The front axle screw on each side of a pool robot needs a trim cap that a dealer can prise off. It sits on a flat pad 88 mm across; from the pad's face, a central well is 36 mm wide for 2.9 mm and at least 35 mm wide from there to its floor at 5.1 mm, the screw's head, 8 mm across, ends 1.6 mm below the face, and two pairs of opposite slots of 2.4 x 8.6 mm, one pair for the cap on the robot's left and one for the right, with their inner edges 19.4 mm from the axis, go right through 8.1 mm of plastic. The drive wheel's spokes turn 4.5 mm behind that plastic. As the widest point of the machine the cap rubs along pool walls, so it may stand at most 5 mm proud; it sees sun and chlorine, and 60,000 a year are needed.

Two legs moulded on the cap do all the fastening. Each is 8 mm wide and 1.1 mm thick, passes through its slot and hooks 0.55 mm under the inner edge. Over about 8.8 mm of free length that bends it to 1.5 x 1.1 x 0.55 / 8.8² = 1.2% strain, which ASA takes. The slot leaves about 1 mm outside the leg for this. The hook's sloping back lets the cap be prised off again: it drops 0.7 mm over 0.7 mm, a slope of 45°, and with a friction of about 0.6 between ASA and ASA, 0.6 x 0.7 / 0.7 = 0.6 is under 1, so the hook slides out. A flatter back that drops only 0.4 mm would give 0.6 x 0.7 / 0.4 = 1.05; the hook would lock, and a leg might break.

A spigot of 35.7 mm centres the cap in the well, so the legs only have to hold it down. The cap stands 3.5 mm proud with sloping edges. Its disc is 58 mm wide, and three lobes reach out to a radius of 41 mm, still on the pad. In the middle a tongue reaches into a dish from one side; it is hollow underneath and clears the screw's head.

The mould parts under the lobes, and one slide forms both legs.

The part in CadQuery (millimetres):

```python
"""Hub cap."""

import math
import cadquery as cq

DRAFT = 1.0
PLAY = 0.3  # of the spigot in the well, on the diameter
SIDE_FIELD = 7.3
SIDE_PAD_H = 0.8
HUB_D = 58
HUB_LOBE_R = 41
HUB_H = 3.5
HUB_DISH_D = 33
HUB_TONGUE_D = 23
HUB_WELL_D = 36
LEG_R, LEG_T, LEG_W, LEG_BARB = 19.4, 1.1, 8, 0.55  # the hub cap's two snap legs
CAP_SEAT = 2.9


def lean(height, draft=DRAFT):
    return abs(height) * math.tan(math.radians(draft))


def post(d, start, end, draft):
    """A post on the piece's own axis; it is d across at its start and narrows toward its end."""
    height = end - start
    cone = cq.Solid.makeCone(d / 2, d / 2 - lean(height, draft), abs(height), cq.Vector(0, 0, start), cq.Vector(0, 0, height))
    return cq.Workplane(obj=cone)


def shrunk(points, inset):
    """The corners of a counterclockwise polygon with its sides moved inward."""
    corners = [cq.Vector(x, y, 0) for x, y in points]
    inward = [cq.Vector(0, 0, 1).cross(b - a).normalized() for a, b in zip(corners, corners[1:] + corners[:1])]
    return [c + (inward[k - 1] + inward[k]) * (inset / (1 + inward[k - 1].dot(inward[k]))) for k, c in enumerate(corners)]


def drafted(points, start, end, draft=DRAFT, inset=0):
    """A prism of the outline from one height to another; it narrows toward its end."""
    return (
        cq.Workplane("XY", origin=(0, 0, start))
        .polyline(shrunk(points, inset)).close()
        .workplane(offset=end - start)
        .polyline(shrunk(points, inset + lean(end - start, draft))).close()
        .loft(ruled=True)
    )


wall, disc, edge, face = 1.8, HUB_H - 1.2, -SIDE_FIELD - SIDE_PAD_H, LEG_R + 0.15
leg = [(face, 0.5), (face + LEG_T, 0.5), (face + LEG_T, edge - 2.6), (face + 0.2, edge - 2.6), (LEG_R - LEG_BARB, edge - 0.9), (LEG_R - LEG_BARB, edge - 0.7), (face, edge)]  # the hook's back slopes at 45°, so that it lets go when the cap is prised off
lobe = [(21, -16), (HUB_LOBE_R - 1.3, -11), (HUB_LOBE_R, 0), (HUB_LOBE_R - 1.3, 11), (21, 16)]
neck = [(0, -HUB_TONGUE_D / 2), (23, -15.5), (23, 15.5), (0, HUB_TONGUE_D / 2)]

tongue = (
    post(HUB_TONGUE_D + 0.8, wall - CAP_SEAT, HUB_H, 5)
    .union(drafted(neck, wall - CAP_SEAT, HUB_H, 5))
    .intersect(cq.Workplane("XY", origin=(0, 0, -CAP_SEAT)).circle((HUB_DISH_D + 1) / 2).extrude(CAP_SEAT + HUB_H + 1))
)

# room for the axle screw's head
hollow = (
    post(HUB_TONGUE_D - 3, -CAP_SEAT, HUB_H - 2, 5)
    .union(drafted(neck, -CAP_SEAT, HUB_H - 2, 5, inset=wall))
    .intersect(post(HUB_WELL_D - 2 * wall, -CAP_SEAT, HUB_H, 3))
)

cap = (
    cq.Workplane("XY", origin=(0, 0, -CAP_SEAT))
    .circle((HUB_WELL_D - PLAY) / 2)
    .extrude(CAP_SEAT)
    .faces("<Z").edges().chamfer(0.5)
    .union(post(HUB_D, 0, disc, 15))
    .union(post(HUB_DISH_D + 10, 0, HUB_H, 10))
)
lobe_base = drafted(lobe, 0, HUB_H - 1)
lobe_rim = drafted(lobe, HUB_H - 1, HUB_H, 40, inset=lean(HUB_H - 1))
for k in range(3):
    cap = cap.union(lobe_base.rotate((0, 0, 0), (0, 0, 1), 120 * k))
    cap = cap.union(lobe_rim.rotate((0, 0, 0), (0, 0, 1), 120 * k))
cap = cap.cut(post(HUB_DISH_D, HUB_H, wall - CAP_SEAT, 30)).union(tongue).cut(hollow)

# they hook behind the plastic, at the slots' inner edges
snap_leg = cq.Workplane("XZ").polyline(leg).close().extrude(LEG_W / 2, both=True)
cap = cap.union(snap_leg).union(snap_leg.mirror("YZ"))

result = cap
```
